A valve stem 9.94 mm in diameter turns a quarter turn at a time in a brass neck. This part is the stem's adjustable seal, the one a fitter can tighten years later to stop a weep.

It sits in a plain round box, 13.8 mm across and 2.3 mm deep from its floor. A 10 mm bore continues below the floor. Just above the box a thread begins, which the seal mustn't touch. A screwed gland presses from above with a flat nose, 13.7 mm outside and 10 mm inside; the nose has to be inside the box before it starts to press, and can follow down by about 0.7 mm.

Water or air may reach it at 40 bar, between -20 and 110 °C. It should add little friction. Quantity: 200,000 a year.

PTFE turns easily on the stem and stands the temperature. It doesn't spring back like rubber, but shut in a box and pressed by a screw it has nowhere to go except against the stem and the wall, so each tightening renews the seal.

A plain ring is enough, turned from tube and parted off. Its outside is 13.8 mm, the size of the box, so little of the gland's travel is spent on filling a gap. The 10 mm bore slips over the stem with 0.06 mm to spare, and closes up under the first light nip.

The height is 2 mm. That leaves 0.3 mm of box above the ring, so the nose enters the plain wall first and the ring never meets the thread.

The part in CadQuery (millimetres):

```python
"""Packing."""

import cadquery as cq

STEM_BORE = 10
BOX_D = 13.8
PACKING_T = 2
outer = BOX_D
inner = STEM_BORE
height = PACKING_T

result = cq.Workplane("XY").circle(outer / 2).circle(inner / 2).extrude(height)
```
